A paving clamp's jaw slides on two steel tubes, each inside a fixed steel guide. This part is the bearing between tube and guide.
- The guide's cell is 64 mm wide, 94 mm high and 500 mm long. One lower inside corner has a 4 mm radius.
- The tube is 50 mm wide and 70 mm high, used as welded, so it needs 1 to 1.5 mm of play on each side. A 20 mm slot runs along the middle of its upper wall.
- Bearings sit above and below the tube in both halves of the guide. One design should fit all four places.
- An M8 screw enters through the 4 mm guide wall, 160 mm from the guide's middle.
- In some places an M16 stop screw must pass, 192 mm from the middle.
- The tube presses with up to 17 kN when only 150 mm of it is still inside.
- Sand and rain get in. 2,400 are needed a year.

The bearing must guide a rough tube in sand, so I choose polyamide and mill it from cast plate; 2,400 thick pieces a year are few for a mould.

The pad is a shallow channel, 240 mm long and 62.5 mm wide. Its floor is 11 mm thick, which leaves 1 mm over the tube. The groove is 53 mm wide, for 1.5 mm at each side. Chamfers of 3 mm clear the guide's corner radius.

At the shortest engagement the 17 kN spreads over about 75 mm of length. Above the tube, the slot leaves only 14 mm of its 34 mm flat. With pressure rising toward the end, the peak there is about 32 MPa, which cast polyamide bears.

A stepped hole takes a flanged nut, whose face lies 3.5 mm below the sliding surface, so the tube stays clear of it. Every pad also has the 17 mm hole for the stop screw. One piece then fits all eight places, turned end for end or upside down.

The part in FreeCAD (millimetres):

```python
"""Slide pad. x = 0 is the pad's middle, 128 mm from the guide's middle, and +x points away from the guide's middle; z = 0 lies on the guide's wall, and the sliding surface looks to +z."""

import FreeCAD as App
import Part
from FreeCAD import Vector

CELL_W, CELL_H = 64, 94
BED_SLIDE = (50, 70, 4, 675)  # width, height, wall, length
PAD_L, PAD_H, PAD_PLAY, PAD_SIDE_PLAY, PAD_X, PAD_SCREW_X = 240, 20, 1, 1.5, 128, 160
STOP_SCREW_X = -192
CLEAR = {6: 6.6, 8: 9, 10: 11, 12: 13, 16: 17}


def mirrored(*half):
    """A face that is symmetric about its y axis, from the corners of its right half."""
    points = [Vector(x, y, 0) for x, y in half] + [Vector(-x, y, 0) for x, y in reversed(half)]
    return Part.Face(Part.makePolygon(points + points[:1]))


def drilled(d, start, way, depth):
    return Part.makeCylinder(d / 2, depth, Vector(*start), Vector(*way))


PAD_W, PAD_GROOVE, PAD_FLOOR, PAD_CHAMFER = CELL_W - 1.5, BED_SLIDE[0] + 2 * PAD_SIDE_PLAY, (CELL_H - BED_SLIDE[1]) / 2 - PAD_PLAY, 3
PAD_NUT = (10, 6)
PAD_RECESS = 18.5

w, groove = PAD_W / 2, PAD_GROOVE / 2
profile = mirrored((w - PAD_CHAMFER, 0), (w, PAD_CHAMFER), (w, PAD_H), (groove, PAD_H), (groove, PAD_FLOOR))
profile.Placement = App.Placement(Vector(-PAD_L / 2, 0, 0), App.Rotation(Vector(1, 1, 1), 120))
part = profile.extrude(Vector(PAD_L, 0, 0))
for d, z in ((PAD_NUT[0], 0), (PAD_RECESS, PAD_NUT[1])):
    part = part.cut(drilled(d, (PAD_SCREW_X - PAD_X, 0, z), (0, 0, 1), PAD_H))
part = part.cut(drilled(CLEAR[16], (-STOP_SCREW_X - PAD_X, 0, 0), (0, 0, 1), PAD_H))

result = part
Part.show(result)
```
